The welded PP spill tray of a chemical cabinet may not be pierced, yet two leak sensors and a small pump must be screwed down in it. Each gets one of these parts as its base.

- All three devices have a flange 92 mm long and 4 mm thick, held by two M4 x 12 screws 80 mm apart. The pump's body is 52 mm wide, those of the sensors are narrower. From each device an arm, no lower than the flange's underside, reaches over one long side of the base; its probe or suction nozzle goes down beside the base, nowhere nearer than 39 mm to the line through the screws.
- The base stands in a level pocket, cut to suit it. The sloping floor around it lies up to 10 mm above the pocket's floor.
- The flange must bear on the base alone, clear of the slope.
- The screws must not touch the tray.
- Loads: a 260 g pump and the pull of its hose.
- Dilute HF and HCl may stand on it.
- One design for all places; 120 a year.

With no hole allowed in the tray, the threads go into a separate plate that is welded down. PP welds to the tray and stands the acid. It is routed from 12 mm sheet.

That thickness answers two points. It brings the bearing face at least 2 mm above the highest floor beside it, so no arm that reaches past the pad can rest on the slope and rock the flange. And the screws, less the 4 mm flange, enter 8 mm, which leaves 4 mm between their tips and the tray.

The outline is 110 x 70 mm. It leaves 9 mm beyond the flange at each end and 9 mm beside the pump's body, so the weld round the edge stays reachable. The long edges lie 35 mm from the screws' line, which keeps them 4 mm clear of the nearest probe. Two M4 holes, 80 mm apart, are blind, 10 mm deep. Were they tapped right through, acid that stands on the pad could creep down the threads and under it, where the weld shuts it in and no rinse reaches it. The screws need 8 mm, and 2 mm of PP stays below the holes, or 1 mm under the point of a twist drill. The sensors would need less width, but one pad for all three saves a variant.

The model, in OpenSCAD:

```openscad
// Floor pad. It takes the screws that must not pierce the sump.

$fn = 96;

SHEET = 12;
FLOOR_PAD = [110, 70];
FLOOR_PAD_SCREWS = [[-40, 0], [40, 0]];
SCREW_HOLE = 10;  // depth of the blind M4 holes: no acid may creep under the pad
eps = 0.01;

// Blind holes from the face z = top downward.
module holes(d, spots, depth, top = SHEET) {
    for (p = spots)
        translate([p[0], p[1], top - depth])
            cylinder(d = d, h = depth + eps);
}

module slab(size, z0 = 0, z1 = SHEET) {
    translate([-size[0] / 2, -size[1] / 2, z0])
        cube([size[0], size[1], z1 - z0]);
}

difference() {
    slab(FLOOR_PAD);
    holes(4, FLOOR_PAD_SCREWS, SCREW_HOLE);
}
```
